This is the floor half of a powered knee joint's housing, worn outside the leg. Datum: knee axis x = 0, hip towards -x, z outward from the face against the thigh.
- Carry the inner rings of the knee bearing (25 × 37 × 7; x 0, z 3 to 10) and pinion bearing (8 × 16 × 5; x -65, z 3 to 8).
- Hold an idler axle at x -41.5 by its 16.03 mm foot, from z 0.8.
- Loads: 560 N across the knee bearing, 1,100 N across the axle.
- Meet a lid at z 12: 76 wide, x -141 to 38, with 3 mm dowels at x 34.5 and -84. Its eight countersunk M2.5 screws come from the thigh's side, at x 24.4, y ±24.4; x -19.8, y ±28.3; x -72, y ±31; and x -136.6, y ±10.
- Hinge to the strut on a 6 mm fore-and-aft pin at x -150, z 6, round a joint 24 wide; 14 N m crosses it.
- Take a thigh cuff's four M3 screws at x -53 and -84, y ±18.
- Let a board tray out inward, x -133.7 to -86.6, with the gears closed. Its four M3 screws run on through case and lid to the outer cover, at x -96, y ±32.5 and x -127.5, y ±27.
- Fit either leg; 300 a year.

Three gear axes have to stay true under load in a housing that is carried on the leg, so I mill it from 7075 plate. Both bearing posts and the idler seat are cut in one set-up, which fixes the 41.5 and 23.5 mm centres.

The posts are solid with the floor. They are 0.01 mm under the bearings' bores, so the inner rings slide on. The idler's seat is 16.00 mm, a 0.03 press on the foot, with 0.8 mm of floor left under it.

Walls are 1.6 mm and the floor is 2. In the gear room it thins to 1.2 in pockets where no post stands. A bulkhead at x -84 parts the greased gears from the board's bay, which is open below, with a ledge for the tray's seal.

The hinge lugs are 9.9 mm wide and 24.2 apart. With their middles 34 mm apart, 14 N m puts about 410 N on each. Everything is symmetric about the centre line, so one case serves both legs.

The part in build123d (millimetres):

```python
"""Gear case."""

import math
from build123d import *

THIGH_HINGE_X, THIGH_HINGE_Z = -150, 6
HINGE_HALF = 22
FORK_HALF = 12.1
LUG = 6
FORK_ROOT = 8.5
PIN_D = 6
LEAD_IN = 0.4
PITCH = {2: 0.4, 2.5: 0.45, 3: 0.5, 4: 0.7, 5: 0.8}
CLEAR = {2: 2.2, 2.5: 2.9, 3: 3.4, 4: 4.5, 5: 5.5}
SUNK_HEAD = 2.24  # ISO 10642, in diameters
DOWEL_D = 3
WALL = 2


def polar(r, angles, x=0):
    return [(x + r * math.cos(math.radians(a)), r * math.sin(math.radians(a))) for a in angles]


def pairs(*points):
    return [(x, side * y) for x, y in points for side in (1, -1)]


HALF, MODULE_END, MODULE_CORNER = 38, -141, 28
SPUR_M, OUTPUT_TEETH, IDLER_TEETH, PINION_TEETH = 1, 60, 23, 24
IDLER_X = -SPUR_M * (OUTPUT_TEETH + IDLER_TEETH) / 2
MOTOR_X = IDLER_X - SPUR_M * (IDLER_TEETH + PINION_TEETH) / 2
KNEE_AXIS, IDLER_AXIS, MOTOR_AXIS = [(0, 0)], [(IDLER_X, 0)], [(MOTOR_X, 0)]
KNEE_BEARING, KNEE_BEARING_Z = (25, 37, 7), (3, 14)  # 6805
PINION_BEARING, PINION_BEARING_Z = (8, 16, 5), 3  # 688
AXLE_Z = 0.8
AXLE_FOOT_D = 16
AXLE_BOSS = (20, 2.6)
RING_SLIP = 0.01
FLOOR = 2
CASE_TOP = 12
BULKHEAD_X, CASE_WALL = -84, 1.6
FLOOR_WEB, FLOOR_RING = 1.2, ((19, 31), -150, 150)  # the floor is thinner beside the line of the axles
FLOOR_POCKET = [(-31, 14), (-31, 35), (-66, 35), (-66, 23), (-48, 23), (-48, 14)]
LID_SCREWS = polar(34.5, (45, -45, 125, -125)) + pairs((-72, 31), (-136.6, 10))
LID_DOWELS, CASE_DOWEL_DEPTH = [(34.5, 0), (BULKHEAD_X, 0)], 4
COVER_SCREWS = pairs((-96, 32.5), (-127.5, 27))
CASE_BOSSES = [(3.8, polar(35.5, (0, 45, -45))), (5, pairs((-96, 34.5), (-138.5, 10), (-128.8, 28.6)))]
CASE_RIBS, CASE_RIB_W = LID_SCREWS[2:6], 5.6  # from these screws out to the wall
CUFF_SCREWS, CUFF_THREAD = pairs((-53, 18), (BULKHEAD_X, 18)), 6.5
TRAY_X = (-133.7, -86.6)
TRAY_OPENING, LEDGE_TOP = [(-88.5, 29.4), (-120.5, 29.4), (-131.8, 18.1), (-131.8, -18.1), (-120.5, -29.4), (-88.5, -29.4)], 3
UP = (Align.CENTER, Align.CENTER, Align.MIN)


def level(z):
    return Plane.XY.offset(z)


def posts(points, d, z0, z1, mode=Mode.ADD):
    with Locations(*[(x, y, min(z0, z1)) for x, y in points]):
        Cylinder(d / 2, abs(z1 - z0), align=UP, mode=mode)


def holes(points, d, z0, z1):
    posts(points, d, z0, z1, Mode.SUBTRACT)


def block(x, y, z, mode=Mode.ADD):
    with Locations((sum(x) / 2, sum(y) / 2, sum(z) / 2)):
        Box(abs(x[1] - x[0]), abs(y[1] - y[0]), abs(z[1] - z[0]), mode=mode)


def cross_hole(at, way, d, length):
    with Locations(Plane(at, z_dir=way)):
        Cylinder(d / 2, length, mode=Mode.SUBTRACT)


def sinks(points, d, z, way):
    """90 degree cones, d across at z; way is +1 or -1, into the piece."""
    with Locations(*[Plane((x, y, z), z_dir=(0, 0, way)) for x, y in points]):
        Cone(d / 2, d / 2 - min(0.3 * d, 2.6), min(0.3 * d, 2.6), align=UP, mode=Mode.SUBTRACT)


def spigots(points, d, root, tip):
    """Round posts with a lead-in chamfer."""
    neck = tip - math.copysign(LEAD_IN, tip - root)
    posts(points, d, root, neck)
    with Locations(*[Plane((x, y, neck), z_dir=(0, 0, tip - root)) for x, y in points]):
        Cone(d / 2, d / 2 - LEAD_IN, LEAD_IN, align=UP)


def tapped(points, d, mouth, depth):
    """Blind threads; the core hole goes two pitches further. A negative depth goes down."""
    holes(points, d, mouth, mouth + depth)
    holes(points, d - PITCH[d], mouth, mouth + depth + math.copysign(2 * PITCH[d], depth))


def sunk_holes(points, d, head, far):
    holes(points, CLEAR[d], head, far)
    sinks(points, SUNK_HEAD * d, head, math.copysign(1, far - head))


def blend(sketch, radius):
    """Rounds each sharp corner of the sketch that is being drawn."""
    def sharp(v):
        a, b = [e.tangent_at(0 if (e @ 0 - v.center()).length < 1e-4 else 1) for e in sketch.edges() if min((e @ t - v.center()).length for t in (0, 1)) < 1e-4 for _ in range(1 + e.is_closed)][:2]
        return a.cross(b).length > 0.02
    fillet([v for v in sketch.vertices() if sharp(v)], radius)


def outline(points, radius):
    """A polygon with rounded corners; a point's third number is a radius of its own."""
    with BuildSketch(mode=Mode.PRIVATE) as s:
        add(Face(Wire.make_polygon([point[:2] for point in points])))
        for x, y, *own in points:
            fillet(s.vertices().sort_by_distance((x, y, 0))[0], own[0] if own else radius)
    return s.sketch


def plan(x0, x1, half, r0, r1, inset=0):
    """A bar along x with corner radius r0 at x0 and r1 at x1."""
    x0, x1, half, r0, r1 = x0 + inset, x1 - inset, half - inset, r0 - inset, r1 - inset
    with BuildSketch(mode=Mode.PRIVATE) as s:
        with BuildLine():
            for x, r, way in ((x0, r0, 1), (x1, r1, -1)):
                if r < half:
                    Line((x, r - half), (x, half - r))
                    RadiusArc((x, half - r), (x + way * r, half), way * r)
                    RadiusArc((x, r - half), (x + way * r, -half), -way * r)
                else:
                    ThreePointArc((x + way * r, half), (x, 0), (x + way * r, -half))
            for y in (half, -half):
                Line((x0 + r0, y), (x1 - r1, y))
        make_face()
    return s.sketch


def sector(radii, a0, a1, x=0):
    with BuildSketch(mode=Mode.PRIVATE) as s:
        with BuildLine():
            inner, outer = [CenterArc((x, 0), r, a0, a1 - a0) for r in radii]
            Line(inner @ 0, outer @ 0)
            Line(inner @ 1, outer @ 1)
        make_face()
    return s.sketch


def module_plan(inset=0):
    return plan(MODULE_END, HALF, HALF, MODULE_CORNER, HALF, inset)


def fork(x, z, way, root):
    """Two lugs round a pin at x, z; they point along way from root."""
    with BuildSketch(level(z - LUG), mode=Mode.PRIVATE) as s:
        with Locations(((root + x + way * LUG) / 2, 0)):
            Rectangle(abs(x + way * LUG - root), 2 * HINGE_HALF)
    extrude(s.sketch, 2 * LUG)
    with BuildSketch(level(z - LUG), mode=Mode.PRIVATE) as s:
        with Locations((x + way * (20 - FORK_ROOT), 0)):
            RectangleRounded(40, 2 * FORK_HALF, 2.2)
        with Locations(*pairs((x + way * LUG, FORK_HALF))):
            Rectangle(LEAD_IN, LEAD_IN, rotation=45)
    extrude(s.sketch, 2 * LUG, mode=Mode.SUBTRACT)
    cross_hole((x, 0, z), (0, 1, 0), PIN_D, 2 * HINGE_HALF)


knee_bore, pinion_bore = KNEE_BEARING[0], PINION_BEARING[0]
with BuildPart() as p:
    with BuildSketch() as s:
        add(module_plan())
        with Locations((MODULE_END, 0)):
            Rectangle(12, 2 * HINGE_HALF)
    extrude(amount=CASE_TOP)
    fork(THIGH_HINGE_X, THIGH_HINGE_Z, -1, MODULE_END)
    with BuildSketch(mode=Mode.PRIVATE) as s:
        add(module_plan(CASE_WALL))
        with Locations((BULKHEAD_X, 0)):
            Rectangle(CASE_WALL, 2 * HALF, mode=Mode.SUBTRACT)
        for radius, points in CASE_BOSSES:
            with Locations(*points):
                Circle(radius, mode=Mode.SUBTRACT)
        for x, y in CASE_RIBS:
            SlotCenterPoint((x, math.copysign(HALF, y)), (x, y), CASE_RIB_W, mode=Mode.SUBTRACT)
        with Locations(*CUFF_SCREWS, LID_DOWELS[1]):
            Circle(4, mode=Mode.SUBTRACT)
        blend(s, 2.2)
    board_bay, gear_room = s.faces().sort_by(Axis.X)
    extrude(level(FLOOR) * gear_room, CASE_TOP, dir=(0, 0, 1), mode=Mode.SUBTRACT)
    extrude(level(LEDGE_TOP) * board_bay, CASE_TOP, dir=(0, 0, 1), mode=Mode.SUBTRACT)
    extrude(outline(TRAY_OPENING, 1.6), LEDGE_TOP, dir=(0, 0, 1), mode=Mode.SUBTRACT)  # the tray's gasket bears on the ledge round it
    with BuildSketch(level(FLOOR_WEB)) as s:
        add(sector(*FLOOR_RING))
        fillet(s.vertices(), 3.3)
        for side in (1, -1):
            add(outline([(x, side * y) for x, y in FLOOR_POCKET[::side]], 3.3))
    extrude(amount=FLOOR - FLOOR_WEB, mode=Mode.SUBTRACT)
    posts(KNEE_AXIS, knee_bore + 3, FLOOR, KNEE_BEARING_Z[0])
    spigots(KNEE_AXIS, knee_bore - RING_SLIP, FLOOR, KNEE_BEARING_Z[0] + KNEE_BEARING[2])
    holes(KNEE_AXIS, knee_bore - 2 * WALL, FLOOR, CASE_TOP)
    posts(MOTOR_AXIS, pinion_bore + 2.4, FLOOR, PINION_BEARING_Z)
    spigots(MOTOR_AXIS, pinion_bore - RING_SLIP, FLOOR, PINION_BEARING_Z + PINION_BEARING[2])
    posts(IDLER_AXIS, AXLE_BOSS[0], FLOOR, AXLE_BOSS[1])
    holes(IDLER_AXIS, AXLE_FOOT_D, AXLE_Z, AXLE_BOSS[1])
    block(TRAY_X, (-HALF, HALF), (0, FLOOR), Mode.SUBTRACT)
    sunk_holes(LID_SCREWS, 2.5, 0, CASE_TOP)
    holes(COVER_SCREWS, CLEAR[3], 0, CASE_TOP)
    holes(LID_DOWELS, DOWEL_D, CASE_TOP - CASE_DOWEL_DEPTH, CASE_TOP)
    tapped(CUFF_SCREWS, 3, 0, CUFF_THREAD)

result = p.part
```
